A pool cleaner's pump motor has to stand upright in a dry electronics box while its 8 mm shaft reaches out into the water. The motor is 42 mm across and 60 long, with a 16 mm pilot, 2 high, and four M3 holes on a 30 mm circle. Heights count from the flat top of the box's lid, which has a 43.4 mm hole and takes four 3.5 mm screws on a 65 mm circle; the box's floor is 53 mm below, and wires need some room under the motor. The impeller's underside turns at 47 mm above, at 2,800 rpm. Sand and chlorinated water press from outside with up to 0.48 bar, and 20,000 are needed a year.

A 60 mm motor doesn't fit in 53 mm of depth, so the mount is a hat that lifts the motor's face 20.5 mm above the lid and leaves about 13 mm for wires below. PC-ABS in a V0 grade suits a housing round live electrics.

The flange is 73 mm across and 4 thick. In its underside a groove, 1.55 mm deep, takes a 52 x 2 O-ring and squeezes it by 22%.

Above the 3.5 mm roof stands a collar with a 16 mm bore for two lip seals, one over the other; the outer one keeps sand from the inner. It ends at 35 mm, 12 below the impeller. The motor's pilot centres in the roof, so shaft and seals share one axis. The motor's screws enter from outside, where the flat roof leaves room for sealing washers. The round shape is formed by core and cavity without slides.

CAD program (CadQuery, mm):

```python
"""Pump mount."""

import math
import cadquery as cq


def tan(angle):
    return math.tan(math.radians(angle))


DRAFT = 1
MEDIUM = 3.5  # screws for plastics
CLEAR = {MEDIUM: 3.9}
SEAL_D = 16
SEAL_WIDTH = 5
MOUNT_HEIGHT = 24
MOUNT_ROOF = 3.5
MOUNT_FLANGE, MOUNT_PCD, PUMP_PCD = 4, 65, 30


def cone(d, height, draft):
    """Round, d across at the base, narrowing upward by the draft."""
    return cq.Solid.makeCone(d / 2, d / 2 - height * tan(draft), height)


def bolt_circle(tool, pcd, level=0, count=4, first=45):
    return (
        cq.Workplane("XY", origin=(0, 0, level))
        .polarArray(pcd / 2, first, 360, count)
        .eachpoint(lambda loc: tool.moved(loc), True)
    )


def round_edge(radius):
    """Picks the circular edge of the given radius."""
    return lambda e: e.geomType() == "CIRCLE" and abs(e.radius() - radius) < 1e-3


MOUNT_RING = (52, 2, 1.55)  # O-ring's bore and cord, and the depth of its groove
MOUNT_R = MOUNT_PCD / 2 + 4
PUMP_FACE = MOUNT_HEIGHT - MOUNT_ROOF
PUMP_SEALS = MOUNT_HEIGHT + 0.5

ring, seal, top = MOUNT_RING[0] / 2 + MOUNT_RING[1] / 2, SEAL_D / 2 + 0.03, PUMP_SEALS + 2 * SEAL_WIDTH + 0.5

mount = (
    cq.Workplane("XZ")
    .polyline([
        (21.8, 0), (ring - 1.35, 0), (ring - 1.35, MOUNT_RING[2]), (ring + 1.35, MOUNT_RING[2]), (ring + 1.35, 0), (MOUNT_R, 0),
        (MOUNT_R - 0.1, MOUNT_FLANGE), (24.8, MOUNT_FLANGE),
        (24.4, MOUNT_HEIGHT), (11, MOUNT_HEIGHT), (10.8, top), (seal + 0.5, top), (seal, top - 0.5), (seal - 0.1, PUMP_SEALS),
        (5, PUMP_SEALS), (5, PUMP_FACE + 2.2),
        (8.1, PUMP_FACE + 2.2), (8.15, PUMP_FACE), (21.4, PUMP_FACE),
    ])
    .close()
    .revolve(360, (0, 0, 0), (0, 1, 0))
)
mount = mount.edges().filter(round_edge(24.8)).fillet(1)
mount = mount.edges().filter(round_edge(24.4)).fillet(3)

mount = (
    mount
    .cut(bolt_circle(cone(CLEAR[MEDIUM], MOUNT_FLANGE, -DRAFT), MOUNT_PCD))
    .cut(bolt_circle(cone(3.3, MOUNT_ROOF, -DRAFT), PUMP_PCD, level=PUMP_FACE, first=0))
)

result = mount
```
